- Weather cover over a survey drone's batteries, opened at each battery change.
- Datum: the body's centre at arm height, z up. The body around the lid is a sphere of 206 mm radius, centred at z = -83; the lid should continue it.
- It closes over a flat rim at z = 49 whose outer edge lies about 158 mm from the centre.
- Hinge at the nose: 26 mm wide, pin at y = -159, screwed to the lid's stiffening ring. At the tail a latch keeper is held by two M2 screws at x = ±3.5, y = 147, z = 62.
- A flat stiffening ring, 306 mm across, is bonded inside at z = 53 and presses the seal.
- A satellite receiver hangs under the crown and must see the sky through the lid.
- The latch closes the seal with about 25 N in all. Rain and propeller wash.
- 150 a year.

The receiver rules out metal, so the lid is polycarbonate, which is tough and forms well. It is heated and formed over a dome, a simple tool that suits 150 a year.

A plain cap of the 206 mm sphere continues the body and has no undercut, so it lifts straight off the former. It rises from z = 50 to 123, and its edge stands 1 mm above the rim, so that the seal and not the lid's edge takes the closing force. The wall is 1 mm; the bonded ring holds the edge flat.

The edge is trimmed upright at 156.4 mm radius, inside the rim's own edge. A notch 28 mm wide clears the 26 mm hinge, with 2 mm corner radii against cracks. The two keeper holes are drilled square to the keeper's plate in a jig.

The model, in build123d:

```python
"""Lid."""

import math
from build123d import *

CLEAR = {2: 2.4, 2.5: 2.9, 3: 3.4, 4: 4.5}
DOME_TOP = 123
DOME_R = 206
DOME_Z = DOME_TOP - DOME_R
LID_WALL = 1
LID_Z, LID_R = 50, 156.4
NOTCH_W, NOTCH_Y, NOTCH_R = 28, -152, 2
KEEPER_POLAR = 46.8
KEEPER_SCREWS = ((-5, -3.5), (-5, 3.5))
BASE = (Align.CENTER, Align.CENTER, Align.MIN)
CUT = Mode.SUBTRACT


def sin(angle):
    return math.sin(math.radians(angle))


def cos(angle):
    return math.cos(math.radians(angle))


def on_dome(polar):
    """A frame on the tail side of the dome: x runs down the meridian, z points out."""
    return Plane((0, DOME_R * sin(polar), DOME_Z + DOME_R * cos(polar)), x_dir=(0, cos(polar), -sin(polar)), z_dir=(0, sin(polar), cos(polar))).location


KEEPER = on_dome(KEEPER_POLAR)
KEEPER_HOLES = [KEEPER * Pos(at) for at in KEEPER_SCREWS]


def dome(radius, foot):
    """Half of the section of a cap about the dome's centre, from that height up."""
    with BuildSketch(Plane.XZ) as cap:
        with BuildLine():
            edge = (math.sqrt(radius**2 - (foot - DOME_Z) ** 2), foot)
            RadiusArc((0, DOME_Z + radius), edge, radius)
            Polyline(edge, (0, foot), (0, DOME_Z + radius))
        make_face()
    return cap.sketch


with BuildPart() as lid:
    revolve(dome(DOME_R, LID_Z))
    revolve(dome(DOME_R - LID_WALL, LID_Z - 1), mode=CUT)
    Cylinder(LID_R, DOME_TOP + 1, align=BASE, mode=Mode.INTERSECT)
    with BuildSketch(Plane.XY.offset(LID_Z - 1)):
        with Locations((0, NOTCH_Y)):
            RectangleRounded(NOTCH_W, 12, NOTCH_R, align=(Align.CENTER, Align.MAX))
    extrude(amount=10, mode=CUT)
    with Locations(*KEEPER_HOLES):
        Cylinder(CLEAR[2] / 2, 6 * LID_WALL, mode=CUT)

result = lid.part
```
